- A telescopic leg of a wearable seat has a 30 mm glass-filled nylon tube sliding in a larger one. This part guides it at the outer tube's mouth.
- Datum: the mouth's end face, with heights measured up into the tube.
- Outer tube: 42 mm outside; bore 36.8 mm at the mouth, narrowing by 0.25° a side. A rib at the front of the bore starts at 2 mm with a pointed end and is 1.7 mm wide at 8 mm, growing to 1.8 mm at 20 mm. Other ribs start at 58 mm.
- A hole for a 3.5 × 8 mm countersunk screw passes through the tube's back at 14 mm. The back is thicker there, and the screw's head lies flush 23.2 mm from the tube's axis.
- Two fins on the inner tube come down on this part at full extension and must stop there.
- Load: about 800 N sideways, against the back, while seated. The tube slides only unloaded.
- Grit and rain. Quantity: 40,000 a year.

Glass-filled nylon sliding on itself wears, so the bush is acetal, injection moulded. It reaches 20 mm into the bore. On a 30 mm tube the side load is then only 800 / (30 × 20) = 1.3 MPa.

A flange of 41 × 2 mm sits against the mouth and sets the depth. The screw through the tube's back enters a 2.9 mm hole and keeps the bush from being pulled out when the fins arrive. I chose a screw 7 mm long, which fits the same hole. The tip of an 8 mm screw would end 23.2 − 8 = 15.2 mm from the axis, level with the bush's bore, and the bush has 0.16 mm of play behind it, so the steel could score the tube. The 7 mm screw ends 1 mm short of the bore, or 0.8 mm when the load presses the bush back, and still has 2 mm of its length in the bush.

A slit at the front slides over the bore's rib and clocks the bush, so the screw hole lines up. The slit stops at the flange, which stays a whole ring.

The sleeve's wall is 1.6 mm, with narrow lands reaching out to the bore and flutes between them. That avoids a thick ring that would shrink out of round. The back is left solid over 14 mm, since the load arrives there. The bore is 30.3 mm at the top and opens slightly downward for draft.

The part in CadQuery (millimetres):

```python
"""Guide bush. It is pushed in along the inner tube, its slit over the front rib, until its flange meets the mouth. A screw through the outer tube's back then locks it.

z = 0 is the flange's lower face, 2 mm below the mouth's end face; z runs up into the tube, y to its back.
TUBE_END and GUIDE_SCREW_Z are heights in the whole leg, where z = 0 lies at TUBE_END.
"""

from math import asin, cos, radians, sin, tan
import cadquery as cq

DRAFT = 0.5
CORE_DRAFT = 0.25  # long polished cores
PLAY = 0.3  # on the diameter of running fits
LEAD_IN = 0.5
TUBE_D, TUBE_END = 42, -350
MOUTH_D = 36.8
GUIDE_RIB = 1.6
INNER_D = 30
GUIDE_L, GUIDE_DRAFT, GUIDE_WALL, GUIDE_PLAY, GUIDE_FLANGE = 22, 0.6, 1.6, 0.15, (41, 2)
GUIDE_LANDS, GUIDE_LAND, GUIDE_SLIT = 8, 3, 2
GUIDE_SCREW_Z = -334
PILOT_DRILL = 2.9  # for a screw 3.5 x 7; one of 8 would reach the inner tube


def slope(angle):
    return tan(radians(angle))


TUBE_R = TUBE_D / 2
GUIDE_TOP = TUBE_END + GUIDE_L


def taper_pin(d, length, draft):
    """A boss or cored hole along z, d across at z = 0, that narrows by its draft."""
    return cq.Workplane(obj=cq.Solid.makeCone(d / 2, d / 2 - length * slope(draft), length))


def guide_rib_w(z):
    return GUIDE_RIB + 2 * (z - TUBE_END) * slope(CORE_DRAFT)


sleeve, (flange, thick) = (INNER_D + PLAY) / 2 + GUIDE_WALL, GUIDE_FLANGE


def flute_outline(z, inset=0):
    """The section at z of the flute on +x, its sides parallel to the lands' centre lines."""

    def corner(r):
        angle = radians(180 / GUIDE_LANDS) - asin((GUIDE_LAND / 2 + inset) / r)
        return r * cos(angle), r * sin(angle)

    root = sleeve + inset
    (x1, y1), (x2, y2) = corner(root), corner(TUBE_R)
    return (
        cq.Workplane("XY", origin=(0, 0, z))
        .moveTo(x1, -y1)
        .threePointArc((root, 0), (x1, y1))
        .lineTo(x2, y2)
        .lineTo(x2, -y2)
        .close()
        .val()
    )


bush = (
    taper_pin(MOUTH_D - GUIDE_PLAY, GUIDE_L - thick, GUIDE_DRAFT)
    .translate((0, 0, thick))
    .faces(">Z")
    .edges()
    .chamfer(LEAD_IN)
)

# flutes between the lands; the back, which takes the load, is solid
flute = cq.Workplane(
    obj=cq.Solid.makeLoft(
        [flute_outline(thick, (GUIDE_L - thick) * slope(DRAFT)), flute_outline(GUIDE_L)], True
    )
)
for i in range(GUIDE_LANDS):
    if i != GUIDE_LANDS // 4:
        bush = bush.cut(flute.rotate((0, 0, 0), (0, 0, 1), i * 360 / GUIDE_LANDS))

slit = [
    (GUIDE_SLIT / 2, thick),
    (guide_rib_w(GUIDE_TOP) / 2 + PLAY, GUIDE_L - 2 * LEAD_IN),
    (GUIDE_SLIT / 2 + 1.5 * LEAD_IN, GUIDE_L),
]
bush = bush.cut(
    cq.Workplane("XZ").polyline(slit + [(-x, z) for x, z in slit[::-1]]).close().extrude(TUBE_R)
)

bush = bush.union(
    cq.Workplane("XY").circle(flange / 2).extrude(thick).faces("<Z").edges().chamfer(LEAD_IN)
)

bush = bush.cut(
    taper_pin(INNER_D + PLAY, GUIDE_L, -GUIDE_DRAFT)
    .rotate((0, 0, 0), (1, 0, 0), 180)
    .translate((0, 0, GUIDE_L))
)

bush = bush.cut(
    cq.Workplane("XZ", origin=(0, 0, GUIDE_SCREW_Z - TUBE_END))
    .circle(PILOT_DRILL / 2)
    .extrude(-TUBE_R)
)

result = bush
```
